Once the coil of a 3 kVA transformer is in place, this part closes the iron circuit across the open ends of an E-shaped core. The core's three end faces are level and 120 mm deep: a middle limb 70 mm wide, and two outer ones 35 mm wide whose outer sides are 210 mm apart; its sheets stand upright, parallel to the 210 mm side. The middle limb carries 1.14 T at 50 Hz, and clamping angles in front and behind have bolts in 10 mm insulating sleeves, 175 mm apart and 17.5 mm above the core's end faces. Yearly need: 20.

Flux rises through the middle limb and turns left and right, so each half of the yoke carries half of it. A height of 35 mm, half the middle limb's width, keeps the iron at the same 1.14 T. Length and depth follow the core, 210 x 120 mm, so all three end faces are fully covered.

I stack the yoke from 0.5 mm electrical steel sheets that stand in the same planes as the core's. The flux then passes from sheet to sheet along the steel; sheets laid flat would make it cross their insulation and would let eddy currents flow. The sheets are laser-cut and held by the clamping angles.

Two 10.5 mm holes pass the sleeves, which keep the bolts from touching the sheets and forming a shorted turn. Each hole is in the middle of a corner where the flux turns, and 49.5 − 10.5 = 39 mm of iron is left on that diagonal.

CAD program (CadQuery, mm):

```python
"""Bottom yoke."""

import cadquery as cq

BOTTOM_TX = (70, 120)
BOLT_SLEEVE_HOLE = 10.5


def yoke(tongue, stack):
    holes = (
        cq.Workplane("XZ", origin=(0, stack / 2, tongue / 4))
        .pushPoints([(side * 1.25 * tongue, 0) for side in (-1, 1)])
        .circle(BOLT_SLEEVE_HOLE / 2)
        .extrude(stack)
    )
    return (
        cq.Workplane("XY")
        .box(3 * tongue, stack, tongue / 2, centered=(True, True, False))
        .cut(holes)
    )


result = yoke(*BOTTOM_TX)
```
